Between a motor driver board and its aluminium heat sink we need a layer that carries heat but no current. The board is 84 × 84 mm, and bare copper on its underside is live at up to 32 V. The sink is flat and covers the board's whole width, but only y ±30 from the board's centre. Beyond that, terminal pins stick out below the board.

Two chips near (0, -8.5) lose about 20 W each at the peak. M3 screws at (±38, ±25) and (0, -8.5) pull the board down. The layer must fill small unevenness in the board and come apart for repair. Yearly quantity 100.

Soft, heat-conducting silicone sheet insulates, follows the board's underside and peels off again, which glue would not. Paste would not keep live copper safely off the metal.

The pad is 0.5 mm thick. The temperature drop across it grows with thickness, so a 1 mm pad would double it. The screw between the two chips presses it where the heat passes.

It is laser-cut to 84 × 60 mm, all but the rounded corners of the area where board and sink face each other, which keeps live copper off the metal. It ends before the terminal pins, which could pierce it. Corners have a 2 mm radius, and five 3.4 mm holes clear the screws.

CAD program (CadQuery, mm):

```python
"""Thermal pad."""

import cadquery as cq

M3_CLEAR = 3.4
BOARD_W = 84
BOARD_R = 2
BRIDGE_Y = -8.5  # the two bridge chips; a screw between them holds the board down on its thermal pad
BOARD_SCREWS = [(x, y) for x in (-38, 38) for y in (-25, 25)] + [(0, BRIDGE_Y)]
SINK_L = 60
GAP_PAD_T = 0.5

pad = (
    cq.Workplane("XY")
    .rect(BOARD_W, SINK_L)
    .extrude(GAP_PAD_T)
    .edges("|Z")
    .fillet(BOARD_R)
    .faces(">Z")
    .workplane(origin=(0, 0, GAP_PAD_T))
    .pushPoints(BOARD_SCREWS)
    .hole(M3_CLEAR)
)

result = pad
```
